Carries a robot's whole arm at the shoulder and lets the wires through. Distances run outward along the axis from the inboard face of the inner bearing.

- Two bearings, bore 20 mm: 0 to 12 and 26 to 38 mm. The shaft is pushed through them from outside and kept in by a standard 20 mm circlip at 0.
- Encoder rotor, 20 mm bore, pressed on: 38 to 45 mm.
- Belt pulley web: 51 to 57 mm, bore 18 mm. Behind it the arm's yoke has an 18 mm bore and four M5 threads on a 35 x 15 mm rectangle, reached through the web.
- A 14 mm liner bush for the wires presses into the inboard end.
- Load: 60 N m of bending at the outer bearing when someone leans on the hand. Torque passes straight from pulley to yoke.
- Turns 200° at 45°/s. Ten a year.

The wires decide the section: a 14 mm bore inside 20 mm bearings leaves a 3 mm wall. Its section modulus is π/32 x (20⁴ - 14⁴) / 20 = 597 mm³, so 60 N m gives about 100 MPa. I turn it from 7075-T6, which yields at around 500 MPa, and it stays light.

The journal is 19.99 mm, so it slides through both bearings by hand. A 1.3 mm groove near the inboard end takes the circlip.

Between rotor and pulley stands a 52 mm flange, 6 mm thick. Four M5 countersunk screws go in from the bearing side, through flange and web into the yoke. Their heads reach 24.6 mm from the axis, which is what sets the flange's diameter, and they lie flush behind the rotor. A 17.96 mm spigot, 10 mm long, passes the web and enters the yoke by 4 mm, so it centres both.

The part in build123d (millimetres):

```python
"""Pitch shaft. Hollow for the arm's wires.

Z points outward along the axis; the inboard face of the inner bearing is at z = -7.
"""

from build123d import *

CLEAR = {3: 3.4, 4: 4.5, 5: 5.5, 6: 6.6, 12: 13.5}
SUNK = 2.24  # ISO 10642 head, in diameters
LEAD_IN = 0.4
SLIP = 0.04  # play of a spigot
H6 = 0.01  # a shaft that is pushed through its bearings
CLIP_END = [(20 - H6, 1.7), (19, 1.3)]
PITCH_SHAFT_END, PITCH_FLANGE_AT, PITCH_FLANGE_T = -10, 38, 6
HUB_SPIGOT, HUB_SCREWS, CABLE_BORE = 18, (35, 15), 14
PITCH_SHAFT = [*CLIP_END, (20 - H6, 45), (52, PITCH_FLANGE_T), (HUB_SPIGOT - SLIP, 10)], [(CABLE_BORE, 64)]
DOWN = (Align.CENTER, Align.CENTER, Align.MAX)
FLIP = Rot(180, 0, 0)


def corners(width, height, x=0):
    return [(x + i * width / 2, j * height / 2) for i in (-1, 1) for j in (-1, 1)]


def on_top(points, z):
    return [Pos(x, y, z) for x, y in points]


def drilled(mouths, diameter, depth):
    with Locations(*mouths):
        Cylinder(diameter / 2, depth, align=DOWN, mode=Mode.SUBTRACT)


def seats(mouths, diameter, depth, lead_in=LEAD_IN):
    """Bores with a chamfered mouth."""
    drilled(mouths, diameter, depth)
    with Locations(*mouths):
        Cone(diameter / 2, diameter / 2 + lead_in, lead_in, align=DOWN, mode=Mode.SUBTRACT)


def countersunk(mouths, size, depth):
    seats(mouths, CLEAR[size], depth, (SUNK * size - CLEAR[size]) / 2)


def length_of(steps):
    return sum(length for _, length in steps)


def contour(steps, z=0, bore=False):
    """Radius and height along steps of (diameter, length), with a lead-in on each edge that stands out."""
    points, way = [], -1 if bore else 1
    for k, (diameter, length) in enumerate(steps):
        r = diameter / 2
        first, last = (length > 1 and (not 0 <= n < len(steps) or way * (diameter - steps[n][0]) > 1.5 and not bore) for n in (k - 1, k + 1))
        points += [(r - way * LEAD_IN, z), (r, z + LEAD_IN)] if first else [(r, z)]
        z += length
        points += [(r, z - LEAD_IN), (r - way * LEAD_IN, z)] if last else [(r, z)]
    return points


def half_section(outside, inside=(), z=0):
    """The sketch that a turned piece is revolved from."""
    back = contour(inside, z, bore=True) or [(0, z), (0, z + length_of(outside))]
    with BuildSketch(Plane.XZ) as section:
        Polygon(*contour(outside, z), *back[::-1], align=None)
    return section.sketch


with BuildPart() as shaft:
    revolve(half_section(*PITCH_SHAFT, PITCH_SHAFT_END), Axis.Z)
    countersunk([p * FLIP for p in on_top(corners(*HUB_SCREWS), PITCH_FLANGE_AT)], 5, PITCH_FLANGE_T)

result = shaft.part
```
